The doors of a nitrogen storage cabinet are folded pans of 1.5 mm 304 sheet, 940 mm wide and 746 mm high, open at the back. This part closes a pan's top or bottom edge to a box, so that the door stays flat against its seal.

- Datums: the outside of the pan's front face, and the outside of its edge wall, which is 38 mm high
- Together with the end of that wall it forms a flat land 27 mm wide, 38 mm behind the front face, for a bonded rubber seal
- At each corner the land runs on level into that of the pan's side edges
- A magnet 10 mm in diameter enters through the wall, 29 mm behind the front face, and reaches 25 mm in
- The seal presses on the land with about 70 N, spread over the length
- Wiped in a cleanroom: no open joints
- 480 a year, from a sheet-metal shop without press dies

The pan needs a second wall and a back to become a box, and one angle gives both. I fold it from 1.5 mm 304 sheet, which welds to the pan without a change of metal. Laser cutting and a single bend need no tooling of their own.

The flange is 28.5 mm wide and lies inside the pan's wall, flush with its end. This puts the leg's far face 28.5 + 1.5 = 30 mm from the outside of the wall, of which the bend's outside radius of 3 mm leaves the 27 mm of flat land. A flange of 25.5 mm would leave only 24 mm flat, and the seal's inner edge would stand over a groove that traps dirt. The leg is 36.5 mm high, so it reaches the inner side of the front sheet (38 - 1.5) and can be welded there. Its inner face lies 28.5 mm from the outside of the wall, which leaves the magnet 3.5 mm.

The flange is mitred at 45° to carry the land round the corner, and stands 0.2 mm back from the true mitre to leave a gap for the weld. The leg stops 30 mm short of each end of the door, where it meets the leg of the side edge. The bends of both edges stop there too, which leaves a hole of 3 x 3 mm at each inner corner of the land. It is filled with weld metal and ground smooth, as no joint may stay open. The welds are then polished, so that the seal has a smooth seat.

The angles of the side edges must match this one at the corners. I ask their designer for the same flange of 28.5 mm, and for a leg that also stops 30 mm short of each end.

The part in CadQuery (millimetres):

```python
"""Long door rim. The land lies on z = 0, 38 mm behind the pan's front face, and z runs to the rear; y runs inward from the outside of the edge wall."""

import cadquery as cq

SHEET = 1.5
BEND = 2 * SHEET  # outside radius
SEAM = 0.2  # gap in a corner that is welded shut
OVERHANG = 50  # from the cabinet's frame to the front face of the shut door
DOOR_W = 940
SEAL_LAND = 27  # flat, with the end of the pan's wall
DOOR_RIM = SEAL_LAND + BEND  # from the outside of the edge wall to the leg's far face
SEAL_SHUT = 12
DOOR_D = OVERHANG - SEAL_SHUT

length = DOOR_W

rim = (
    cq.Workplane("YZ")
    .moveTo(DOOR_RIM, SHEET - DOOR_D)
    .lineTo(DOOR_RIM, -BEND)
    .tangentArcPoint((-BEND, BEND))
    .lineTo(SHEET, 0)
    .lineTo(SHEET, -SHEET)
    .lineTo(DOOR_RIM - BEND, -SHEET)
    .tangentArcPoint((SHEET, -SHEET))
    .lineTo(DOOR_RIM - SHEET, SHEET - DOOR_D)
    .close()
    .extrude(length / 2 - DOOR_RIM, both=True)
)

# The hole that the bends of two edges leave at the end of their mitre is filled with weld metal
mitre = [(length / 2 - SEAM - y, y) for y in (SHEET, DOOR_RIM - BEND)]
flange = (
    cq.Workplane("XY")
    .polyline(mitre + [(-x, y) for x, y in mitre[::-1]])
    .close()
    .extrude(-SHEET)
)

result = rim.union(flange)
```
